These sheets stack up to form the iron of a servo motor's stator, 816,000 a year. The stack goes into an aluminium shell bored 133 H7, which is shrunk on hot and must still grip at 110 °C, when it has grown 0.14 mm more than the iron. Inside turns a rotor with eight magnet poles, 64.6 mm across over its bands, at up to 4,000 rpm, so the field alternates at up to 267 Hz. Twelve coils of 0.85 mm wire, one to a tooth, are wound in place by a needle that enters from the bore. Insulating end rings locate on the stack with four pegs, 3.05 mm across and 90 degrees apart, centred 62.5 mm from the axis. Peak torque is 24.3 N m.

At 267 Hz eddy currents matter, so the iron is 0.5 mm M400-50A sheet, and at this quantity a progressive die pierces and blanks it.

The outside is 133.22 mm. Of the 0.22 mm interference, heat takes 0.14 and the top of H7 another 0.04, so the shell still grips. The 66 mm bore leaves a 0.7 mm gap to the rotor.

All twelve teeth stay joined in one ring, which keeps the bore round. The slot mouths are 2.6 mm wide to pass the needle, and shoes on the teeth spread the field and hold the winding in. Each tooth is 11 mm wide. Its flux splits both ways in the outer ring, which needs at least 5.5 mm and has 6.6 behind the slots and 5.6 beside the peg holes. Each slot floor is two flats that meet in the middle, each square to its own tooth, so the coils seat squarely.

There are twelve 3 mm peg holes, one behind every tooth, though each end ring uses only four. A sheet then fits in any of twelve positions.

The part in FreeCAD (millimetres):

```python
"""Stator lamination."""

import math
import FreeCAD as App
import Part
from FreeCAD import Vector

STATOR_BORE_D = 133
TEETH = 12
SHEET_T = 0.5
SHRINK_FIT = 0.22  # the shell goes on at 160 C; at 110 C and the top of H7 it is still 0.04 tight and holds 300 N m
AIR_BORE_D, TOOTH_W, TIP_X, TOOTH_X, YOKE_X, SLOT_MOUTH = 66, 11, 33.6, 36, 58, 2.6
PEG_X = 62.5
PEG_HOLE_D = 3


def tan(degrees):
    return math.tan(math.radians(degrees))


TOOTH_ANGLES = [360 / TEETH * (k + 0.5) for k in range(TEETH)]


def slot_side(x, gap):
    """Half the width of a tooth's share at x, less half a gap to its neighbour."""
    return x * tan(180 / TEETH) - gap / 2 / math.cos(math.pi / TEETH)


def tooth_side():
    """One flank of a T-shaped tooth, from inside the bore to the yoke."""
    start = AIR_BORE_D / 2 - 2
    return [(start, slot_side(start, SLOT_MOUTH)), (TIP_X, slot_side(TIP_X, SLOT_MOUTH)), (TOOTH_X, TOOTH_W / 2), (YOKE_X, TOOTH_W / 2)]


def polygon(points):
    corners = [Vector(x, y, 0) for x, y in points]
    return Part.Face(Part.makePolygon(corners + corners[:1]))


def disc(radius, x=0):
    return Part.Face(Part.Wire(Part.makeCircle(radius, Vector(x, 0, 0))))


def around(face):
    """A copy of the face at every tooth."""
    return [face.rotated(Vector(0, 0, 0), Vector(0, 0, 1), angle) for angle in TOOTH_ANGLES]


def stator_section():
    """The twelve teeth are joined in one ring and wound by needle"""
    corner_r = YOKE_X / math.cos(math.pi / TEETH)
    corner_angles = [2 * math.pi * k / TEETH for k in range(TEETH)]
    yoke_opening = polygon([(corner_r * math.cos(a), corner_r * math.sin(a)) for a in corner_angles])
    tooth = polygon([(x, -y) for x, y in tooth_side()] + tooth_side()[::-1])
    slots = yoke_opening.cut(around(tooth))

    sheet = disc((STATOR_BORE_D + SHRINK_FIT) / 2).cut(slots)
    sheet = sheet.cut(disc(AIR_BORE_D / 2))
    return sheet.cut(around(disc(PEG_HOLE_D / 2, PEG_X)))


lamination = stator_section().extrude(Vector(0, 0, SHEET_T))

result = lamination
Part.show(result)
```
